Two of these drive a toy robot over smooth floors, so 200,000 are needed a year. In mm from the wheel's outer face along its axis, a soft tyre spans 0 to 7, is 24 across outside with a free bore of 19.5, and can have pockets to suit; it must neither turn nor creep sideways. A gear housing stands from 7.8 to 9.4 and offers a 7.15 mm bearing hole, and inside it, at 14.2, a sprung acetal gear face carries six radial V ridges, 0.4 high with 50° flanks, which must drive the wheel and ride over it at 0.045 N m. A knurled 3 mm axle starts flush with the outer face, and the floor pushes with up to 55 N when a child leans on the toy.

Rim, bearing journal and clutch face share one axis, so I make them one moulding. Acetal suits all three, since it slides well in the housing. On the clutch's ridges, which are acetal too, it wears faster and may squeak, but they slip only when the wheel is blocked.

The rim is 20 mm across and stretches the tyre by 2.5%. Stretch alone might let it creep, so eight lugs, 3 × 3 mm and 0.7 mm high, stand round the middle of the rim in pockets of the tyre. They stop it both round and along the wheel. The mould parts through the lugs, and the rim tapers slightly to both sides.

The web is 1.8 mm thick and lies at the outer face. A hub 7 mm across runs through the bearing hole and ends at 14.2 mm with six grooves for the ridges. A wider collar stops 0.2 mm short of the housing and takes side thrust. The 2.9 mm bore is a press fit on the knurled axle.

The model, in FreeCAD:

```python
"""Wheel, about its own axis: its outer face lies at z = -17, and z grows toward the clutch."""

import math
import FreeCAD as App
import Part
from FreeCAD import Vector

WALL = 1.8
GAP = 0.1
FACE_WIDTH = 2.2
WHEEL_AXLE_D = 3
KNURL_BITE = 0.1  # the bore is this much smaller across than the axle over its knurl
CASE_X = 25  # where z = 0 lies, measured like WHEEL_X from the toy's middle
CASE_HALF = 9.2
RIM_D = 20
WHEEL_X = (35, 42)
TYRE_LUGS, TYRE_LUG = 8, (3, 0.7)  # round the rim, in pockets of the tyre: square, height
HUB_D = 7
CLUTCH_LIFT, CLUTCH_FLANK = 0.4, 50

AXIS = Vector(0, 0, 1)


def corners(outline):
    """Each corner with its radius and the directions that arrive and leave."""
    spots = [Vector(p[0], 0, p[1]) for p in outline]
    for k, p in enumerate(outline):
        arrives = (spots[k] - spots[k - 1]).normalize()
        leaves = (spots[(k + 1) % len(spots)] - spots[k]).normalize()
        yield spots[k], p[2] if len(p) > 2 else 0, arrives, leaves


def profile(outline):
    """The outline as a face of lines and arcs."""
    bends = []
    for spot, radius, arrives, leaves in corners(outline):
        if radius:
            half = arrives.getAngle(leaves) / 2
            run = radius * math.tan(half)
            inward = (leaves - arrives).normalize()
            middle = spot + inward * (radius / math.cos(half) - radius)
            bends.append((spot - arrives * run, middle, spot + leaves * run))
        else:
            bends.append((spot, None, spot))
    edges = []
    for (start, middle, end), following in zip(bends, bends[1:] + bends[:1]):
        if middle is not None:
            edges.append(Part.Arc(start, middle, end).toShape())
        edges.append(Part.LineSegment(end, following[0]).toShape())
    return Part.Face(Part.Wire(edges))


def lead_in(mouth, d, size):
    """The chamfer at the mouth of a bore."""
    depth = size + GAP
    return Part.makeCone(d / 2 + size, d / 2 + size - depth, depth, Vector(0, 0, mouth), Vector(0, 0, -1))


def turned(outline):
    """An outline (radius, height) revolved about z."""
    return profile(outline).revolve(Vector(0, 0, 0), AXIS, 360)


def around(shape, count):
    """Copies of a shape, evenly spaced about z."""
    return [shape.rotated(Vector(0, 0, 0), AXIS, 360 * k / count) for k in range(count)]


OUTPUT_Z = -CLUTCH_LIFT - 2 * GAP - FACE_WIDTH


def clutch_ridges(face, inner, outer, count, grow=0.0):
    """V ridges under a face, or, grown, their grooves; a spring holds them in until an overload makes them ride out."""
    crest = 0.12 + grow
    root = crest + CLUTCH_LIFT * math.tan(math.radians(90 - CLUTCH_FLANK))
    start, end, low = inner - grow, outer + 5 * grow, face - CLUTCH_LIFT - grow
    outline = Part.makePolygon([
        Vector(start, crest, low),
        Vector(start, root, face),
        Vector(start, -root, face),
        Vector(start, -crest, low),
        Vector(start, crest, low),
    ])
    ridge = Part.Face(outline).extrude(Vector(end - start, 0, 0))
    return around(ridge, count)


def wheel_clutch(grow=0.0):
    """Between output gear and wheel; it slips at about 0.045 N m, when the wheel is blocked."""
    return clutch_ridges(OUTPUT_Z, 1.9, HUB_D / 2, 6, grow)


def tyre_lugs():
    """Round the middle of the rim: they drive the tyre, and keep it from creeping off either way."""
    (size, height), middle = TYRE_LUG, CASE_X - sum(WHEEL_X) / 2
    lug = Part.makeBox(height + 1, size, size, Vector(RIM_D / 2 - 1, -size / 2, middle - size / 2))
    return around(lug, TYRE_LUGS)


inner, outer, r, bore = CASE_X - WHEEL_X[0], CASE_X - WHEEL_X[1], RIM_D / 2, (WHEEL_AXLE_D - KNURL_BITE) / 2
web, collar = outer + WALL, -CASE_HALF - 0.2

wheel = turned([
    (bore, outer), (r - 0.05, outer, 0.5), (r, (inner + outer) / 2), (r - 0.05, inner, 0.5),
    (r - 1.4, inner), (r - 1.5, web), (4.35, web), (4.25, collar),
    (HUB_D / 2, collar), (HUB_D / 2 - 0.1, OUTPUT_Z), (bore, OUTPUT_Z),
])
wheel = wheel.multiFuse(tyre_lugs()).removeSplitter()
wheel = wheel.cut([*wheel_clutch(0.03), lead_in(OUTPUT_Z, 2 * bore, 0.3)])

result = wheel.removeSplitter()
Part.show(result)
```
